Upper body of a pool robot, with its carrying handle. Datum: floor under the robot's centre; y rearward, z up.

- Screw seats below it: (±112, −135) at z 117, (±116.5, −20) at z 122, (±36, −194) at z 91, (±22, 178) at z 124.
- A filter basket drops in from above through an opening of 215 × 161 at y −21. Its flat seal, 220 × 166, lies at z 131.3.
- The basket's latch hooks under a lip: underside z 176.3, front face y 68.4, barb 14 wide.
- Two sensor bezels, 44 × 25 ovals, face forward at x ±103, z 107.
- An M12 push switch at (58, −188), seat z 116, within reach of the carrying hand.
- A control panel lies on the hood. Its tray, 136 × 36 at y −146, reaches down through it; its two screw bosses, 7.5 across at (±78, −146), end at z 121.5 and are screwed from below.
- Seven cable plugs, within x ±40 and y 79 to 107, are reached from above. A deck cover hides them, with screws at (±58, 96) on seats at z 167.
- Four wheels, 160 across, turn under its corners: axles at y ±157.5, z 80, tyres from x ±158 to ±190.
- One hand carries the robot nose up: 150 N, forward, near y −213.
- Pool water, full sun. 30,000 a year.

The shell is seen, stands in the sun and carries the robot, so it is ASA, injection moulded with a 3 mm wall.

The handle is a recess in the hood with its floor at z 94. A window 84 mm wide in its front wall lets four fingers hook under the bar, with 20 mm of height. The hood's skin ahead of the window takes the pull in its own plane, where it is stiff. Two of the screws sit in the recess floor, next to the load, and four slots drain it. The rim is rounded by 2 mm for the hand.

A 3.5 mm ledge round the basket's opening carries the seal. The latch's lip is 3 mm thick, with a pocket under it. Pocket and finger window are open from below, so leaning blades of the mould form them; only the two sensor windows need slides. Bosses hang from the skin to the four outer seats, and wells reach down to the two rear ones. Two more wells take the control panel's screw bosses.

The model, in build123d:

```python
"""Top shell."""

import math
from functools import cache
from build123d import *

WALL = 3
DRAFT = 0.7
RECESS_BLEND = 1
ROOT = 0.8
SHUT_OFF = 3.2  # the lean of a mould's blade where it shuts on the other half
SIDES = (1, -1)  # left, right
PILOT, CLEAR, BOSS_D = 2.8, 3.8, 7.5  # for 3.5 thread-forming screws
SMALL_PILOT = 2.3
SMALL_BOSS_D = 6.5
SHELL_TOWERS = [(112, -135, 117), (116.5, -20, 122)]  # x, y, top
HOOD_Z = 133
HANDLE = [(-73, -176), (-58, -214), (58, -214), (73, -176)]
HANDLE_Z, HANDLE_BLEND, HANDLE_SCREW = 94, 2, (36, -194)
FINGERS_W, FINGERS_Z = 84, 114  # the window under the handle's bar
SWITCH_AT = (58, -188)
SWITCH_Z = 116
SHELF_X = 43.5
NOSE_WINDOW, NOSE_WINDOW_W, NOSE_WINDOW_H = (103, 107), 44, 25
PANEL_Y = -146
PANEL_W = 136
PANEL_L = 36
PANEL_SCREW_X = 78
PANEL_SCREW_Z = 118.5
WELL_W, WELL_L, WELL_Y, WELL_R = 215, 161, -21, 9.5
LEDGE_W, LEDGE_Z, SKIRT_T = 3.5, 131.3, 2.4  # round the well, for the basket's seal
DECK_SCREW = (22, 178)
DECK_VENT = (75, 108)
COVER_SCREW = (58, 96)
COVER_SEAT_Z = 167
HATCH_W, HATCH_L, HATCH_Y = 92, 40, 98  # under the deck cover, over the plugs
STRIKE_W, STRIKE_Y, STRIKE_Z, STRIKE_T = 26, 68.4, 176.3, 3  # the face and the underside of the lip that the basket's latch catches
HUMP_Z = 112


def both(points):
    return [(side * p[0], *p[1:]) for p in points for side in SIDES]


def peg(d, z0, z1, at=(0, 0), draft=DRAFT):
    """A round boss or hole, d across at z0, that narrows toward z1."""
    far = d / 2 - abs(z1 - z0) * math.tan(math.radians(draft))
    base = Plane((*at, z0), z_dir=(0, 0, z1 - z0))
    return Solid.make_cone(d / 2, far, abs(z1 - z0), base) if draft else Solid.make_cylinder(d / 2, abs(z1 - z0), base)


def hole(d, z0, z1, at=(0, 0)):
    return peg(d, z0, z1, at, 0)


def pilot(d, mouth, end, at=(0, 0)):
    """The cored hole of a thread-forming screw."""
    return peg(d + 0.1, mouth, end, at, 0.55)


def inside_corners(part, where=lambda point: True):
    """The edges at which two faces meet in a sharp inside corner; where picks them by their middle."""
    seen, corners = {}, []
    for face in part.faces():
        for edge in face.edges():
            other, middle = seen.setdefault(edge, face), edge @ 0.5
            if other is not face and where(middle) and face.normal_at(middle).cross(edge % 0.5).dot(other.normal_at(middle)) > 0.6:
                corners.append(edge)
    return corners


def outline(points, radius=0):
    face = Face(Wire.make_polygon(points))
    face = face if face.normal_at().Z > 0 else -face
    return face.fillet_2d(radius, face.vertices()) if radius else face


def oblong(w, h, radius=0, at=(0, 0)):
    return outline([(at[0] + a * w / 2, at[1] + b * h / 2) for a, b in ((-1, -1), (1, -1), (1, 1), (-1, 1))], radius)


def grown(face, by):
    return Face(face.outer_wire().offset_2d(by, Kind.INTERSECTION)) if by else face


def block(face, z0, z1, draft=DRAFT):
    """An outline at z0, drawn to z1, where it is smaller by the draft."""
    if not draft:
        return Solid.extrude(Pos(0, 0, z0) * face, (0, 0, z1 - z0))
    far = grown(face, -abs(z1 - z0) * math.tan(math.radians(draft)))
    return Solid.make_loft([Pos(0, 0, z0) * face.outer_wire(), Pos(0, 0, z1) * far.outer_wire()], ruled=True)


def blade(w, y0, y1, z0, z1, lean=0.55):
    """A blade of the mould, w wide at z0. Its side at y0 forms a hook that tapers like it, and has this lean; its other sides shut on the other half."""
    span = 2 * abs(y1 - y0)
    return (block(oblong(w, span, at=(0, y0)), z0, z1, SHUT_OFF) & block(oblong(2 * w, span, at=(0, y1)), z0, z1, lean)).solid()


SHELL_NET = [
    [(0, -236, 79), (40, -236, 79), (78, -236, 79), (104, -236, 79), (122, -236, 79), (135, -236, 79), (143, -236, 79), (148, -236, 79), (152, -236, 79), (154.5, -235.5, 79)],
    [(0, -235.5, 90), (40, -235.5, 90), (78, -235.5, 90), (104, -235.5, 90), (122, -235.5, 90), (135, -235.5, 90), (143, -235.5, 90), (148, -235.5, 90), (152, -235.5, 90), (155, -235, 90)],
    [(0, -234.5, 105), (40, -234.5, 105), (78, -234.5, 105), (104, -234.5, 106), (122, -234.5, 106), (135, -234.5, 106), (143, -234.5, 106), (148, -234.5, 106), (152, -234.5, 106), (155.7, -234, 106)],
    [(0, -232, 119), (40, -232, 119), (78, -232, 120), (104, -233, 122), (122, -233, 123), (135, -233, 124), (143, -233, 124), (148, -233, 124), (153, -233, 123), (156.3, -233, 122)],
    [(0, -221, 126), (40, -221, 126), (78, -222, 127), (104, -223, 130), (124, -223, 134), (142, -223, 139), (152, -223, 141), (160, -223, 142), (171, -223, 141), (174, -222, 139)],
    [(0, -200, 131), (40, -200, 131), (78, -200, 131), (108, -200, 133), (132, -200, 140), (153, -201, 156), (159, -201, 161), (165, -201, 161), (186, -201, 160), (188.5, -198.5, 155.5)],
    [(0, -178, 133), (40, -178, 133), (80, -178, 133), (112, -177, 133), (134, -175, 139), (153, -174, 161), (159, -174, 169), (165, -174, 169), (188, -174, 169), (189.5, -173, 163.5)],
    [(0, -150, 133), (42, -150, 133), (84, -150, 133), (115, -150, 133), (135, -147, 137), (153, -144, 160), (159, -143, 169), (165, -143, 169), (188, -143, 169), (189.5, -143.5, 163.5)],
    [(0, -122, 133), (44, -122, 133), (88, -122, 133), (118, -122, 133), (136, -120, 134), (153, -116, 151), (159, -113, 158), (165, -112, 158), (186, -112, 158), (188, -114, 153.5)],
    [(0, -100, 133), (44, -100, 133), (88, -100, 133), (118, -100, 133), (136, -98, 133), (150, -96, 138), (158, -94, 142), (166, -93, 143), (181, -92, 142), (184, -93, 137.5)],
    [(0, -80, 133), (42, -80, 133), (84, -80, 133), (112, -80, 133), (128, -80, 133), (138, -80, 134), (144, -79, 134), (149, -78, 134), (154, -76, 134), (156, -74, 130)],
    [(0, -52, 135), (40, -52, 135), (78, -52, 135), (104, -52, 135), (118, -52, 135), (126, -52, 135), (131, -52, 135), (135, -52, 135), (139, -52, 134), (141, -51, 130)],
    [(0, -15, 146), (40, -15, 146), (78, -15, 146), (104, -15, 145), (119, -15, 142), (128, -15, 139), (133, -15, 138), (137, -15, 137), (142, -15, 136), (144, -15, 132)],
    [(0, 30, 160), (40, 30, 160), (78, 30, 160), (104, 30, 159), (121, 30, 154), (134, 30, 149), (141, 30, 146), (146, 30, 144), (152, 30, 142), (154, 30, 138)],
    [(0, 75, 167), (38, 75, 167), (74, 75, 167), (102, 75, 167), (124, 75, 163), (142, 75, 159), (153, 75, 156), (160, 75, 154), (167, 75, 152), (169, 75, 147)],
    [(0, 110, 168), (34, 110, 168), (68, 110, 169), (96, 110, 171), (122, 110, 168), (146, 110, 166), (162, 110, 165), (173, 110, 164), (183, 110, 162), (185, 110, 155)],
    [(0, 142, 166), (30, 142, 166), (62, 142, 170), (90, 142, 175), (118, 142, 171), (146, 142, 169), (165, 142, 172), (177, 142, 174), (188, 142, 173), (189.5, 142, 164.5)],
    [(0, 176, 160), (28, 176, 160), (56, 172, 167), (87, 168, 181), (114, 170, 170), (144, 174, 167), (165, 175, 171), (177, 176, 173), (188, 176, 172), (189.5, 175, 163.5)],
    [(0, 203, 153), (28, 203, 153), (55, 196, 161), (87, 182, 189), (112, 191, 168), (143, 197, 162), (164, 201, 162), (176, 204, 163), (187, 204, 162), (188.5, 201, 154)],
    [(0, 220, 150), (30, 220, 149), (53, 214, 156), (87, 189, 191), (112, 206, 167), (143, 212, 159), (164, 216, 154), (175, 219, 152), (186, 219, 151), (187.5, 215, 145)],
    [(0, 223, 146), (30, 223, 145), (53, 217, 152), (87, 193, 187), (112, 209, 163), (143, 215, 155), (164, 219, 150), (175, 222, 148), (185, 222, 147), (186.5, 218, 141.5)],
]


def curve(points, t):
    """The point at t, 0 to 1, on the cubic B-spline of these control points."""
    spans = len(points) - 3
    k = min(max(int(t * spans), 0), spans - 1)
    knots = [min(max(i, 0), spans) / spans for i in range(k - 2, k + 4)]
    p = points[k:k + 4]
    for r in (1, 2, 3):
        shares = [(t - knots[i + r - 1]) / (knots[i + 3] - knots[i + r - 1]) for i in range(4 - r)]
        p = [tuple(a + (b - a) * s for a, b in zip(p[i], p[i + 1])) for i, s in enumerate(shares)]
    return p[0]


def sculpted(net):
    """The surface of a net and its mirror: u runs from the right edge to the left, v from front to rear."""
    columns = list(zip(*([(-x, y, z) for x, y, z in row[:0:-1]] + row for row in net)))
    row_at = cache(lambda v: [curve(column, v) for column in columns])
    return lambda u, v: Vector(curve(row_at(v), u))


shell_skin = sculpted(SHELL_NET)


def normal(skin, u, v, step=1e-4):
    return (skin(u + step, v) - skin(u - step, v)).cross(skin(u, v + step) - skin(u, v - step)).normalized()


def sunk(skin, depth):
    """The surface that lies this deep under a skin."""
    return lambda u, v: skin(u, v) - normal(skin, u, v) * depth


def steps(a, b, count):
    return [a + (b - a) * i / count for i in range(count + 1)]


def lofted(skin, us, vs):
    """One face lofted through sections of a skin."""
    return Shell.make_loft([Wire([Edge.make_spline([skin(u, v) for u in us], parameters=us)]) for v in vs]).face()


def panel(outside, inside, us, vs, inner_vs=None):
    """A wall between two skins, closed along its four edges."""
    faces = [lofted(outside, us, vs), lofted(inside, us, inner_vs or vs)]
    rims = [Face.make_surface_from_curves(a, b) for a, b in zip(faces[0].edges(), faces[1].edges())]
    return Solid(Shell(faces + rims)).fix()


def spot(skin, axes, a, b, u=0.5, v=0.5):
    """The point of a skin, and its normal, whose two coordinates named by axes are a and b."""
    pick = lambda p: (getattr(p, axes[0]) - a, getattr(p, axes[1]) - b)
    for _ in range(40):
        (e, f), (eu, fu), (ev, fv) = pick(skin(u, v)), pick(skin(u + 1e-4, v)), pick(skin(u, v + 1e-4))
        det = ((eu - e) * (fv - f) - (ev - e) * (fu - f)) / 1e-4
        du, dv = (f * (ev - e) - e * (fv - f)) / det, (e * (fu - f) - f * (eu - e)) / det
        u, v = u + max(-0.05, min(0.05, du)), v + max(-0.05, min(0.05, dv))
    return skin(u, v), normal(skin, u, v)


def up_to(skin, axes, a, b, solid):
    """A boss, cut off in the middle of the wall that it grows from."""
    point, way = spot(skin, axes, a, b)
    return solid.split(Plane(point - way * WALL / 2, z_dir=way), Keep.BOTTOM)


def below(skin, us, vs):
    """The room under the middle of a wall."""
    return Solid.extrude(lofted(sunk(skin, WALL / 2), us, vs), (0, 0, -90))


def hanging(skin, at, foot, d=BOSS_D, bore=PILOT + 0.1):
    """A hollow boss that hangs from a skin down to foot."""
    return up_to(skin, "XY", *at, peg(d, foot, foot + 50, at, -DRAFT) - peg(bore, foot, foot + 50, at, 0.55))


def sunk_well(at, foot):
    """A screw well in the shell: its wall, and its room."""
    return up_to(shell_skin, "XY", *at, peg(13, foot, 190, at, -DRAFT)), [peg(8.6, foot + WALL, 190, at, -DRAFT), hole(CLEAR, foot - 1, foot + 4, at)]


def nose_oval(grow=0):
    return oblong(NOSE_WINDOW_W + 2 * grow, NOSE_WINDOW_H + 2 * grow, NOSE_WINDOW_H / 2 - 1 + grow)


def nose_place(side):
    return Location(Plane((side * NOSE_WINDOW[0], -232, NOSE_WINDOW[1]), x_dir=(1, 0, 0), z_dir=(0, -1, 0)))


def well(grow=0):
    return oblong(WELL_W + 2 * grow, WELL_L + 2 * grow, WELL_R + grow, (0, WELL_Y))


def shelf(inset):
    """The room of the switch's shelf in the handle, or that under it."""
    return block(oblong(60, 80, at=(SHELF_X + inset + 30, SWITCH_AT[1])), HANDLE_Z - inset - 1, SWITCH_Z - inset, 4)


@cache
def shell_blank():
    """The top shell before its windows are cored."""
    handle, strike = outline(HANDLE, 9), oblong(STRIKE_W, 2 * STRIKE_T, 1, (0, STRIKE_Y + STRIKE_T))
    wells = [sunk_well(at, HUMP_Z + 12) for at in both([DECK_SCREW])] + [sunk_well((s * PANEL_SCREW_X, PANEL_Y), PANEL_SCREW_Z) for s in SIDES]
    with BuildPart() as shell:
        add(panel(shell_skin, sunk(shell_skin, WALL), steps(0, 1, 64), steps(0, 1 / 54, 3) + steps(0, 1, 54)[2:]))
        add([(block(grown(handle, WALL), HOOD_Z + 5, HANDLE_Z - WALL, 4) - shelf(WALL)) & below(shell_skin, steps(0.3, 0.7, 12), steps(0.13, 0.31, 12)),
             block(well(LEDGE_W + SKIRT_T), LEDGE_Z - WALL, 180, -DRAFT) & below(shell_skin, steps(0.22, 0.78, 18), steps(0.39, 0.73, 20)),
             block(strike, STRIKE_Z + STRIKE_T, 164.5, -0.55), *(wall for wall, _ in wells)])
        add([*(hanging(shell_skin, (x, y), top) for x, y, top in both(SHELL_TOWERS)), *(peg(SMALL_BOSS_D, COVER_SEAT_Z, COVER_SEAT_Z - 8, at) for at in both([COVER_SCREW]))])
        ledge = block(oblong(28, 4, 1, (0, HANDLE[0][1] - 0.4)), HANDLE_Z - 1, HANDLE_Z + 20, 1)
        add(block(handle, HOOD_Z + 5, HANDLE_Z, 4) - ledge - shelf(0), mode=Mode.SUBTRACT)
        top = shell.faces().sort_by(SortBy.AREA)[-2:].sort_by_distance((0, HANDLE[0][1] + 10, 200))[0]
        fillet(top.inner_wires()[0].edges(), HANDLE_BLEND)
        add([*(room for _, rooms in wells for room in rooms), block(well(LEDGE_W), LEDGE_Z, 180, -DRAFT), block(well(), LEDGE_Z + 1, LEDGE_Z - WALL - 1, 1),
             block(oblong(PANEL_W + 4, PANEL_L + 4, 8, (0, PANEL_Y)), HOOD_Z + 2, HOOD_Z - 5, 1), hole(12.2, SWITCH_Z - WALL, SWITCH_Z, SWITCH_AT)], mode=Mode.SUBTRACT)
        # Inside corners: round the well's ledge, in the handle, and where pockets and bosses meet the underside
        fillet(inside_corners(shell.part, lambda p: abs(p.Z - LEDGE_Z) < 0.01), ROOT)
        fillet(inside_corners(shell.part, lambda p: p.Y < HANDLE[0][1] and (p.Z < HANDLE_Z + 0.01 or p.Z < SWITCH_Z + 0.01 and p.X > SHELF_X)), RECESS_BLEND)
        underside = shell.faces().sort_by(SortBy.AREA)[-2:].sort_by_distance((0, HANDLE[0][1] + 10, 0))[0]
        fillet(inside_corners(shell.part, lambda p: underside.distance_to(p) < 0.01), ROOT)
        # Behind the basket's opening: two holes that let the air out of the tail, the hatch, and the seats of its cover
        add([*(hole(5, 160, 180, at) for at in both([DECK_VENT])), block(oblong(HATCH_W, HATCH_L, 8, (0, HATCH_Y)), 172, 160, 1),
             *(cut for at in both([COVER_SCREW]) for cut in (hole(8.3, COVER_SEAT_Z, 175, at), pilot(SMALL_PILOT, COVER_SEAT_Z, COVER_SEAT_Z - 9, at)))], mode=Mode.SUBTRACT)
        # Screw holes and drain slots in the handle's floor
        add([*(hole(CLEAR, HANDLE_Z - 4, HANDLE_Z + 1, at) for at in both([HANDLE_SCREW])),
             *(block(oblong(4, 14, 1.5, (x, HANDLE_SCREW[1] - 3)), HANDLE_Z - 4, HANDLE_Z + 1, 0) for x in (-24, -8, 8, 24))], mode=Mode.SUBTRACT)
    return shell.part


def shell_undercuts():
    """The window through which the fingers hook under the handle's bar, and the pocket under the strike's lip"""
    return [block(oblong(FINGERS_W, 10, 2, (0, HANDLE[1][1])), HANDLE_Z - WALL - 1, FINGERS_Z, SHUT_OFF), blade(STRIKE_W - 7, STRIKE_Y + 3.2, STRIKE_Y - 1.4, 160, STRIKE_Z)]


def nose_cores(reach=12):
    return [nose_place(s) * block(nose_oval(-0.35), -8, reach, -1) for s in SIDES]


with BuildPart() as shell:
    add(shell_blank())
    add(nose_cores() + shell_undercuts(), mode=Mode.SUBTRACT)

result = shell.part
```
